An angle bracket of 5 mm mild steel holds a welding head off a beam, and the head's weight twists its longer leg. Two stiffeners, one near each edge, are to be welded into the inside corner. That makes 400 a year.

Requirements, measured from the sharp inside corner:

- The legs stand at 90°. Inside, they run 255 mm and 145 mm, and the bend between them has a 6 mm inside radius.
- The twist of 64 N m reaches the pair as a couple, 87 mm apart. Each takes about 740 N in its own plane, square to the longer leg.
- Cap screw heads sit on both legs, 4.5 mm from the stiffener's inner face, and a key must reach them.
- The welded bracket is painted, and lives among spatter.

The load lies in the plate's own plane, so a flat triangle carries it well: laser-cut from 5 mm mild steel, the same plate as the bracket, and welded along both legs.

It runs 170 mm down the long leg and 125 mm along the short one. The inner corner is cut off by 10 mm, so the plate clears the 6 mm bend and the welds don't meet there. The two outer points end in blunt 10 mm edges, because a sharp point would burn away under the weld.

A window leaves an 18 mm rim along the legs and about 24 mm along the slope. The slope carries 740 / 0.58 = 1,270 N, or 11 MPa on 24 x 5 mm. The window saves weight. Keys reach the screws through the open space between the two gussets.

The model, in CadQuery:

```python
"""Gusset. Its origin is the bracket's inside corner, which it leaves free."""

import cadquery as cq

BRACKET_T = 5
GUSSET_A = 170
GUSSET_B = 125
GUSSET_NOSE = 10
GUSSET_RIM = 18

nose = GUSSET_NOSE
outline = [(nose, 0), (0, -nose), (0, -GUSSET_A), (nose, -GUSSET_A), (GUSSET_B, -nose), (GUSSET_B, 0)]
window = (
    cq.Workplane("XY")
    .polyline([(0, 0), (0, -GUSSET_A), (GUSSET_B, 0)])
    .close()
    .offset2D(-GUSSET_RIM)
    .extrude(BRACKET_T)
    .edges("|Z")
    .fillet(6)
)
gusset = cq.Workplane("XY").polyline(outline).close().extrude(BRACKET_T).cut(window)

result = gusset
```
